Four blades hang under the disc of a robotic mower and must together cut a circle of 180 mm at 2,850 rpm. Each swings freely on a 5 mm shoulder, 61.7 mm from the spindle's axis, in a gap of 1 mm between the disc and a screw head. On hitting a stone it must be able to fold right back, past a ring of 26 mm radius round the spindle. Owners expect to use each blade twice before buying new ones. It works in wet grass and sandy soil, and 80,000 a year are needed for new machines.

The blade should be light, so that it gives way, and hard enough to keep an edge in sand. Strip of 420 stainless, 0.6 mm thick, is pierced and blanked, hardened to 52 HRC and ground.

It is 35 × 18 mm, with the hole 7 mm from one end. The outer corners then reach 90 mm from the spindle. Folded inward they reach 29 mm from the pivot and pass the ring by about 6.5 mm.

The hole is 5.3 mm on the 5 mm shoulder, and 0.4 mm of the gap stays free, so the blade still swings with some dirt in it.

Both long edges are ground at 20°. When one is dull, the owner turns the blade over and uses the other.

At 2.5 g, with its centre 72 mm out, the blade pulls on its pivot with about 16 N. That is about 5 MPa on the edge of the hole, so thin strip is enough.

The part in FreeCAD (millimetres):

```python
"""Blade. The origin is the middle of its pivot hole, 61.7 mm from the spindle's axis; x points outward to the tip, z up to the disc."""

import math

import FreeCAD as App
import Part
from FreeCAD import Vector

BLADE_L = 35
BLADE_W = 18
BLADE_T = 0.6
BLADE_HOLE = 5.3
BLADE_TAIL = 7
BLADE_BEVEL = 20

blade = Part.makeBox(BLADE_L, BLADE_W, BLADE_T, Vector(-BLADE_TAIL, -BLADE_W / 2, 0))
corners = [e for e in blade.Edges if abs(e.CenterOfMass.z - BLADE_T / 2) < 1e-6]
blade = blade.makeFillet(1, corners)

land = BLADE_W / 2 - BLADE_T / math.tan(math.radians(BLADE_BEVEL))
section = Part.makePolygon([
    Vector(-BLADE_L, -BLADE_W / 2, 0),
    Vector(-BLADE_L, BLADE_W / 2, 0),
    Vector(-BLADE_L, land, BLADE_T),
    Vector(-BLADE_L, -land, BLADE_T),
    Vector(-BLADE_L, -BLADE_W / 2, 0),
])
blade = blade.common(Part.Face(section).extrude(Vector(2 * BLADE_L, 0, 0)))  # both long edges cut
blade = blade.cut(Part.makeCylinder(BLADE_HOLE / 2, BLADE_T + 2, Vector(0, 0, -1)))

result = blade.removeSplitter()
Part.show(result)
```
